We need the moving shaft of a double-vane air actuator, with two vanes 180 degrees apart. Measure from the chamber's middle.

The chamber is 54 mm in bore and 44 mm long. Rubber is moulded over the vanes afterwards: 1 mm on each face, out to 3 mm from the vane's middle plane, plus lips at tips and ends, and a collar round the shaft that fills the room between each end of the hub and the chamber's floor. The shaft swings 101 degrees between two fixed stoppers, set opposite each other, which seal on a 24 mm hub. Air must pass between opposite chambers through the hub.

Bearings 12 x 21 x 5 start at ±28 mm and take thrust from the shaft. O-rings 21 x 2 run on it at ±24.5 mm. The load end is 12 g6, tip at 74.5 mm, with a 4 x 4 x 20 key from 5 mm behind the tip, in line with a vane. The other tip is at -54.5 mm; a lever sits on its last 13 mm, on four flats 10 mm across.

Loads: 24.6 N m, 245 N sideways at 59.5 mm, 196 N thrust, 1.0 MPa on the vanes. Quantity: 6,000 a year.

Bar stock would have to be 51 mm thick and mostly cut away, so I forge C45 flat with its vanes, then turn, mill, drill and grind it.

The keyway is the weak place. Its floor lies 3.5 mm from the axis, which leaves a 9.5 mm circle: 16 x 24,600/(π x 9.5³) = 146 MPa in shear. That leaves out the notch, but stays under the 175 MPa or so at which normalised C45 yields in shear. Its life at full torque is to be tested.

The vanes are 4 mm thick, so 1 mm of rubber brings each face to 3 mm. They are 51 mm over the tips and 40 mm long, which leaves the lips 1.5 and 2 mm. R10 roots let one cutter's side finish the hub as a true cylinder for the stopper seals. Four 3.5 mm holes anchor the rubber.

Two 3 mm passages cross the hub 22 degrees either side of the vanes' plane. They lie 12 mm apart in height, so they never meet. The 21 mm lands have a slim taper that leads the O-rings on.

The part in CadQuery (millimetres):

```python
"""Vane shaft."""

import cadquery as cq

BLOCK_A, BLOCK_B = 25, 23
BOSS_H = 11
CHAMFER = 0.5
CHAMBER_L = 44
END_WALL = (BLOCK_A + BLOCK_B - CHAMBER_L) / 2 + BOSS_H
BEARING_BORE = 12
BEARING_D = 21
BEARING_W = 5
END_PLAY = 0.1  # 0.05 to 0.39 with seat depths to +-0.02, ground shoulders to +-0.01 and rings to 0/-0.12
RELIEF_DEPTH = 0.5
SEAL_BORE_L = 6
LONG_D, LONG_L = 11.99, 39.5  # 12 g6
SHORT_D, SHORT_L = 11.9, 19.5  # h9
FLATS, FLATS_L = 10, 13
KEY_W, KEY_L, KEY_FROM_TIP, KEYWAY_DEPTH = 4, 20, 5, 2.5  # parallel key DIN 6885 A 4 x 4 x 20
KEYWAY_W = 3.97  # 4 P9
HUB_D, LAND_D, SHOULDER_D = 24, BEARING_D, 14
LAND_LEAD, LAND_LEAD_L = 0.6, 1.5  # lead-in for the O-ring
VANE_T, VANE_R, VANE_L = 4, 25.5, 40  # steel core
ROOT_R = 10  # lets one cutter's side finish the hub as a true cylinder from vane to vane
ANCHOR_D, ANCHOR_R, ANCHOR_Z = 3.5, 22, 11  # holes through which the rubber joins the bumpers of both faces
CROSS_D, CROSS_ANGLE, CROSS_Z = 3, 22, 6  # passages that pair opposite chambers
BOSS_FACE = CHAMBER_L / 2 + END_WALL
LONG_TIP, SHORT_TIP = BOSS_FACE + LONG_L, BOSS_FACE + SHORT_L
BEARING_Z = CHAMBER_L / 2 + SEAL_BORE_L
SHOULDER, SEAT_END = BEARING_Z - END_PLAY / 2, BEARING_Z + BEARING_W + 1
KEY_Z = LONG_TIP - KEY_FROM_TIP - KEY_L / 2
KEY_FLOOR = BEARING_BORE / 2 - KEYWAY_DEPTH


def corners(x, y):
    return [(x / 2, y / 2), (-x / 2, y / 2), (-x / 2, -y / 2), (x / 2, -y / 2)]


ANCHOR_SPOTS = corners(2 * ANCHOR_R, 2 * ANCHOR_Z)


def half_section(*points):
    """A closed outline of (radius, z), to revolve about z."""
    return cq.Workplane("XZ").polyline(points).close()


def shaft_end(d, tip):
    """One end of the shaft from its tip inward: end, bearing seat, shoulder, seal land."""
    seat, land, step = BEARING_BORE / 2, LAND_D / 2, SHOULDER - RELIEF_DEPTH
    return [(d / 2 - CHAMFER, tip), (d / 2, tip - CHAMFER), (d / 2, SEAT_END + CHAMFER), (seat, SEAT_END), (seat, SHOULDER),
            (SHOULDER_D / 2, SHOULDER), (SHOULDER_D / 2 + RELIEF_DEPTH, step),
            (land - LAND_LEAD, step), (land, step - LAND_LEAD_L), (land, VANE_L / 2)]


def cross_holes():
    """Height and direction of the two passages through the hub."""
    return [(side * CROSS_Z, side * CROSS_ANGLE) for side in (1, -1)]


def plain_shaft():
    """Shaft, hub and two vanes, without flats, keyway and holes."""
    hub = cq.Workplane("XY").circle(HUB_D / 2).extrude(VANE_L / 2, both=True)
    rotor = (
        cq.Workplane("XY")
        .circle(VANE_R)
        .extrude(VANE_L / 2, both=True)
        .intersect(cq.Workplane("XY").box(2 * VANE_R, VANE_T, VANE_L))
        .union(hub)
        .edges("|Z")
        .edges(cq.selectors.BoxSelector((-HUB_D / 2, -HUB_D / 2, -VANE_L), (HUB_D / 2, HUB_D / 2, VANE_L)))
        .fillet(ROOT_R)
    )
    short = [(r, -z) for r, z in reversed(shaft_end(SHORT_D, SHORT_TIP))]
    section = half_section((0, LONG_TIP), *shaft_end(LONG_D, LONG_TIP), *short, (0, -SHORT_TIP))
    return rotor.union(section.revolve(360, (0, 0, 0), (0, 1, 0)))


flats = (
    cq.Workplane("XY", origin=(0, 0, -SHORT_TIP))
    .circle(SHORT_D)
    .rect(FLATS, FLATS)
    .extrude(FLATS_L)
)
keyway = (
    cq.Workplane("YZ", origin=(KEY_FLOOR, 0, KEY_Z))
    .slot2D(KEY_L, KEYWAY_W, 90)
    .extrude(KEY_W)
)
shaft = plain_shaft().cut(flats).cut(keyway)

for z, angle in cross_holes():
    passage = (
        cq.Workplane("YZ")
        .circle(CROSS_D / 2)
        .extrude((HUB_D + ROOT_R) / 2, both=True)
        .rotate((0, 0, 0), (0, 0, 1), angle)
        .translate((0, 0, z))
    )
    shaft = shaft.cut(passage)

anchors = (
    cq.Workplane("XZ")
    .pushPoints(ANCHOR_SPOTS)
    .circle(ANCHOR_D / 2)
    .extrude(VANE_T, both=True)
)

result = shaft.cut(anchors)
```
